The lower shell of a survey drone's body encloses the battery and the payload bay. 70 a year.

Datum: x forward, y from the centreline, z up from the ground (mm).
- Its rim, at z 138, meets a collar from x -41 aft, 99 wide, that narrows behind x -135 to 42 at x -208. Ahead of x -41 the rim is free.
- The battery, 213 x 91 x 65 and 2.35 kg, stands at z 108 from x -38 to 175. Its supports are fixed to the shell; at 3 g they bring 69 N.
- A payload hatch needs an opening from x -26 to -180: 76 wide as far as x -142, then 67 at x -163 and 22 at the end.
- A rangefinder looks down through 13 x 26 at x -12.
- A 3 mm static pressure tube ends flush in each rear flank, at x -181, y ±31, z 133.5.
- Nothing may hang below z 60.
- Sun, rain, -10 to +40 °C; as light as possible.

This is a large, thin, open tub, and 70 a year won't pay for an injection mould. I vacuum-form it from ASA, which stands up to sunlight. The tub is nearly 70 mm deep, so the sheet stretches about 2.2 times: 3 mm sheet ends as a 1.4 mm wall.

Forming sets the shape. The sides lean 1.5° so that the shell leaves its tool, and the bilges have a 20 mm radius so that the sheet doesn't thin to nothing in a corner. The bottom is gently curved along its length and sweeps up at the stern.

At the rim the inside is 96 mm wide, and the draft still leaves the battery between 1 and 2 mm a side at its base. The lowest point lies at about z 69.

The hatch opening and the rangefinder's window are routed after forming. The static tubes get 3.2 mm holes drilled square to the rear flanks, so that their ends can be bonded flush.

CAD program (CadQuery, mm):

```python
"""Hull."""

import math
import cadquery as cq

PORT, STARBOARD = 1, -1
SIDES = (PORT, STARBOARD)
PUSH = 0.2                     # play of a bore that is bonded or pushed on once
PROBE_D = 3
RIM_Z, HULL_WALL, HULL_DRAFT, HULL_BILGE = 138, 1.4, 1.5, 20
HULL_PLAN = [(200, 49.5, 28), (-135, 49.5, 90), (-208, 21, 25)]   # x, half width, corner radius
KEEL_LINE = [(-165, 69.5), (20, 75.5), (205, 96.5)]
STERN, STERN_R = (-215, 100), 70                                  # the keel sweeps up to this point
BAY_PLAN = [(-26, 38, 8), (-142, 38, 20), (-163, 33.5, 10), (-180, 11, 8)]
CAMERA_Z = 93
RANGER_X = -12
RANGER_WINDOW = (13, 26)
TEE = (-169, 0, 133.5)


def outline(corners, z=0.0, grow=0.0):
    """A closed wire at height z through counterclockwise corners (u, v, radius), grown outwards."""
    points = [cq.Vector(u, v, z) for u, v, _ in corners]
    up = cq.Vector(0, 0, 1)
    arcs = []
    for i, (_, _, radius) in enumerate(corners):
        before = (points[i] - points[i - 1]).normalized()
        after = (points[(i + 1) % len(points)] - points[i]).normalized()
        inward = (after - before).normalized()
        centre = points[i] + inward * (radius / math.cos(before.getAngle(after) / 2))
        r = radius + grow
        arcs.append((centre + before.cross(up) * r, centre - inward * r, centre + after.cross(up) * r))
    edges = []
    for i, arc in enumerate(arcs):
        edges.append(cq.Edge.makeThreePointArc(*arc))
        edges.append(cq.Edge.makeLine(arc[2], arcs[(i + 1) % len(arcs)][0]))
    return cq.Wire.assembleEdges(edges)


def both_sides(plan, z=0.0, grow=0.0):
    return outline([*plan, *((x, -y, r) for x, y, r in reversed(plan))], z, grow)


def hull_body(inset=0.0, top=RIM_Z):
    """The hull's form: a drafted tub with a rockered bottom and round bilges."""
    slope = math.tan(math.radians(HULL_DRAFT))
    sections = [
        both_sides(HULL_PLAN, z, (z - RIM_Z) * slope - inset)
        for z in (KEEL_LINE[0][1] - 5, top)
    ]
    tub = cq.Workplane(obj=cq.Solid.makeLoft(sections, True))

    keel = (
        cq.Workplane("XZ")
        .moveTo(*KEEL_LINE[0])
        .threePointArc(KEEL_LINE[1], KEEL_LINE[2])
        .lineTo(KEEL_LINE[-1][0], 0)
        .lineTo(STERN[0], 0)
        .lineTo(*STERN)
        .close()
        .val()
    )
    bend = cq.Vector(KEEL_LINE[0][0], 0, KEEL_LINE[0][1])
    corner = min(keel.Vertices(), key=lambda v: (v.Center() - bend).Length)
    keel = keel.fillet2D(STERN_R, [corner])
    if inset:
        keel = keel.offset2D(inset)[0]
    tub = tub.cut(
        cq.Workplane("XZ").add(keel).toPending().extrude(HULL_PLAN[0][1] + 5, both=True)
    )

    bottom = [edge for face in tub.faces().vals() if face.normalAt().z < -0.5 for edge in face.Edges()]
    bilge = [edge for edge in bottom if sum(edge.isSame(other) for other in bottom) == 1]
    return tub.newObject(bilge).fillet(HULL_BILGE - inset)


def hull_openings():
    # The payload bay and the rangefinder's window
    window = [(RANGER_X + way * RANGER_WINDOW[0] / 2, RANGER_WINDOW[1] / 2, 4) for way in (1, -1)]
    return (
        cq.Workplane("XY")
        .add(both_sides(BAY_PLAN))
        .add(both_sides(window))
        .toPending()
        .extrude(CAMERA_Z)
    )


def static_port(side):
    """On the hull's flank, looking out; its axis runs back to TEE, where the two static tubes meet."""
    (x0, y0, _), (x1, y1, _) = HULL_PLAN[1:]
    out = cq.Vector(y1 - y0, side * (x0 - x1), 0).normalized()
    tee = cq.Vector(*TEE)
    reach = (cq.Vector(x0, side * y0, 0) - tee).dot(out) - (RIM_Z - TEE[2]) * math.tan(math.radians(HULL_DRAFT))
    return cq.Plane(origin=(tee + out * reach).toTuple(), normal=out.toTuple())


STATIC_PORTS = [static_port(side) for side in SIDES]

hull = hull_body().cut(hull_body(HULL_WALL, RIM_Z + 1)).cut(hull_openings())
for port in STATIC_PORTS:
    hull = hull.cut(
        cq.Workplane(port)
        .workplane(offset=-2 * HULL_WALL)
        .circle((PROBE_D + PUSH) / 2)
        .extrude(1 + 2 * HULL_WALL)
    )

result = hull
```
